- Holds the left side of a small pilot's camera in its cage, keeps motor vibration from it, and holds its tilt once the screw is tight.
- Datum: the camera's pivot, first number rearward, second upward.
- The cage wall is 5 mm thick, with a window through (-5.2, 10), (-11, 2.5), (-11, -5), (-6.3, -12.5), (3, -12.5), (10.2, 6.5) and (8, 10), corners rounded 1.3 mm. From 10.3 mm ahead of the pivot, the wall's inner face slopes outward at 45° until the wall is 2.8 mm thick.
- The camera's flat side lies 1 mm inside the wall.
- An M2 x 6 screw with a 5 mm washer, 0.3 mm thick, enters the camera at the pivot. The thread there is 4 mm deep. The 2 mm high head must stay below the wall's outer face.
- Tilt load: about 5 N mm in full acceleration, shared with a second mount opposite.
- Outdoors, dry. Yearly need: 400.

The part must be soft, grip plastic and keep its spring, so I press it in silicone. The mould parts on the flange's face.

A plug, 2 mm deep, sits in the wall's window and can't turn. A flange on the camera's side overlaps the window by 0.9 mm, so the damper can't slip outward through it. The flange bears on the wall above, behind and below; at the front the wall slopes away, 0.7 mm from the flange at the window's edge. The flange is 1.15 mm thick in a 1 mm gap, which gives 0.15 mm of squeeze before the screw adds more.

With the plug at 2 mm, the washer and head end 0.7 mm below the wall's outer face, and 2.7 mm of the screw is in the camera.

Two front corners are cut away and three slots pass through, each with a shallow recess round it. They leave less rubber between wall and camera, so the mount is softer.

The model, in FreeCAD:

```python
"""Left damper. Its plug sits in the window of the cage wall, here called the cheek; its flange lies between cheek and camera, and the camera's screw squeezes it.

The model's x runs rearward, its y upward, and its z outward from the wall's inner face. The camera's pivot lies at x = -70.5, y = 24.5; the values below call these two directions y and z.
"""

import math

import FreeCAD as App
import Part
from FreeCAD import Vector

M2_CLEAR = 2.2
CHEEK_T = 5
CHEEK_R = 1.3
CAMERA_WINDOW = [(-75.7, 34.5), (-81.5, 27), (-81.5, 19.5), (-76.8, 12), (-67.5, 12), (-60.3, 31), (-62.5, 34.5)]
DAMPER_GAPS = [[(-74.5, 38), (-84, 38), (-84, 27.5), (-78.5, 28.5), (-74.5, 31.5)], [(-73.5, 9), (-73.5, 14), (-79, 20.5), (-84, 20.5), (-84, 9)]]
DAMPER_SLOTS = [(-70.5, 16.3, -35), (-64.7, 31, -15), (-76.8, 24.3, -50)]  # y, z, slant
DAMPER_SLOT, DAMPER_PLUG, DAMPER_FLANGE, DAMPER_LIP = (4.4, 2), 2, 1.15, 0.9
DAMPER_RECESS, DAMPER_RECESS_DEEP = (6.4, 4), 0.6
PIVOT_Y = -70.5
PIVOT_Z = 24.5


def shape(points, radius):
    """A face through the points, with its corners rounded."""
    corners = [Vector(x, y, 0) for x, y in points]
    arcs = []
    for before, corner, after in zip(corners[-1:] + corners[:-1], corners, corners[1:] + corners[:1]):
        u = (before - corner).normalize()
        v = (after - corner).normalize()
        half = u.getAngle(v) / 2
        reach = radius / math.tan(half)
        middle = corner + (u + v).normalize() * (radius / math.sin(half) - radius)
        arcs.append((corner + u * reach, middle, corner + v * reach))
    edges = []
    for arc, following in zip(arcs, arcs[1:] + arcs[:1]):
        edges.append(Part.Arc(*arc).toShape())
        edges.append(Part.LineSegment(arc[2], following[0]).toShape())
    return Part.Face(Part.Wire(edges))


def slot(length, width, height):
    """An upright prism with round ends, centred on the origin and standing on z = 0."""
    r = width / 2
    x = length / 2 - r
    edges = [
        Part.LineSegment(Vector(-x, -r, 0), Vector(x, -r, 0)).toShape(),
        Part.Arc(Vector(x, -r, 0), Vector(x + r, 0, 0), Vector(x, r, 0)).toShape(),
        Part.LineSegment(Vector(x, r, 0), Vector(-x, r, 0)).toShape(),
        Part.Arc(Vector(-x, r, 0), Vector(-x - r, 0, 0), Vector(-x, -r, 0)).toShape(),
    ]
    return Part.Face(Part.Wire(edges)).extrude(Vector(0, 0, height))


window = shape(CAMERA_WINDOW, CHEEK_R)
plug = window.extrude(Vector(0, 0, DAMPER_PLUG))
flange = window.makeOffset2D(DAMPER_LIP).extrude(Vector(0, 0, -DAMPER_FLANGE))
damper = plug.fuse(flange).removeSplitter()

for gap in DAMPER_GAPS:
    cutter = shape(gap, CHEEK_R).extrude(Vector(0, 0, 2 * CHEEK_T))
    damper = damper.cut(cutter.translated(Vector(0, 0, -CHEEK_T)))

damper = damper.cut(Part.makeCylinder(M2_CLEAR / 2, 2 * CHEEK_T, Vector(PIVOT_Y, PIVOT_Z, -CHEEK_T)))

for y, z, slant in DAMPER_SLOTS:
    turn = App.Rotation(Vector(0, 0, 1), slant)
    through = slot(*DAMPER_SLOT, 2 * CHEEK_T)
    through.Placement = App.Placement(Vector(y, z, -CHEEK_T), turn)
    recess = slot(*DAMPER_RECESS, DAMPER_RECESS_DEEP)
    recess.Placement = App.Placement(Vector(y, z, DAMPER_PLUG - DAMPER_RECESS_DEEP), turn)
    damper = damper.cut(through).cut(recess)

result = damper.removeSplitter()
Part.show(result)
```
